At each end of a small indoor robot's lower frame, a cross member joins two upright posts and carries the ends of two lengthwise rails. Measured from the robot's middle, the posts are centred 145.75 mm to each side and are 19.5 mm wide; their outer faces lie in one plane and have upright T-slots for M5 nuts. Post feet and rail undersides are level, 27.5 mm above the floor, and each rail has M4 holes 114 mm from the middle, 7.5 and 19.5 mm inward of the posts' outer faces. The rails bring about 31 N to each member, half on each side, from batteries and motors. Nothing may hang lower than 20 mm above the floor. Two are needed a year, for dry rooms.

The member needs a flat shelf under the rails and an upright face against the posts, so an L section does both jobs. I saw it from slotted 6063-T6 profile, 35 x 18 x 1.5 mm, and drill it; two pieces justify nothing more.

The 1.5 mm leg lies under the rails and post feet, so its underside is 26 mm above the floor. At 311 mm long, the piece ends flush with the posts' outer sides.

Two 5.5 mm holes through the slot's floor, 145.75 mm from the middle, let M5 screws reach the nuts in the posts. Four 4.5 mm holes in the leg match the rails' M4 holes.

The load is small: 15.5 N acts 32 mm from each post screw. That is 0.5 N m and about 2 MPa along the bar. The leg is bent harder, as a shelf: 15.5 N at the inner holes, 19.5 mm from the upright face, is 0.3 N m, or about 23 MPa if 35 mm of the leg's length shares it. 6063-T6 yields at about 170 MPa, so the section is chosen for its faces and not for strength.

The part in FreeCAD (millimetres):

```python
"""Crossbar, stood on end: z runs along it from its middle, x inward from the slot's open face, with the posts' outer faces at x = 9, and y up from the leg's underside."""

import FreeCAD as App
import Part
from FreeCAD import Vector

LEG, HEAD, HEAD_DEPTH, WALL = 35, 18, 9, 1.5
POST_WIDTH = HEAD + WALL  # two lengths nested into a box
SLOT_AT, SLOT_MOUTH = POST_WIDTH / 2, 5.5
SLOT_ROOM = 8.4  # takes M5 slot nuts of 8 x 4 with a spring ball
M4_HOLE, M5_HOLE = 4.5, 5.5
LENGTH = 514
POST_FACE = LENGTH / 2 - WALL
INNER_X = 145.75
CROSSBAR = 2 * INNER_X + POST_WIDTH
RAIL_BOLT_X, RAIL_BOLT_Y = 114, (236, 248)


def slot_side(side, edge):
    """One rib and its lip, from the mouth round to the web."""
    mouth, room = SLOT_AT + side * SLOT_MOUTH / 2, SLOT_AT + side * SLOT_ROOM / 2
    rib, web = room + side * WALL, HEAD_DEPTH - WALL
    return [(web, room), (WALL, room), (WALL, mouth), (0, mouth), (0, edge), (WALL, edge), (WALL, rib), (web, rib), (web, edge)]


SECTION = [*slot_side(-1, 0), (LEG, 0), (LEG, WALL), (HEAD_DEPTH, WALL), (HEAD_DEPTH, HEAD), *slot_side(1, HEAD)[::-1]]


def profile(length, leg_holes, slot_holes):
    points = [Vector(x, y, -length / 2) for x, y in SECTION]
    bar = Part.Face(Part.makePolygon(points + points[:1])).extrude(Vector(0, 0, length))
    holes = [Part.makeCylinder(d / 2, 3 * WALL, Vector(u, -WALL, z), Vector(0, 1, 0)) for u, z, d in leg_holes]
    holes += [Part.makeCylinder(d / 2, 2 * WALL, Vector(HEAD_DEPTH, SLOT_AT, z), Vector(-1, 0, 0)) for z, d in slot_holes]
    return bar.cut(holes)


result = profile(
    CROSSBAR,
    [(POST_FACE + HEAD_DEPTH - y, s * RAIL_BOLT_X, M4_HOLE) for s in (-1, 1) for y in RAIL_BOLT_Y],
    [(s * INNER_X, M5_HOLE) for s in (-1, 1)],
)
Part.show(result)
```
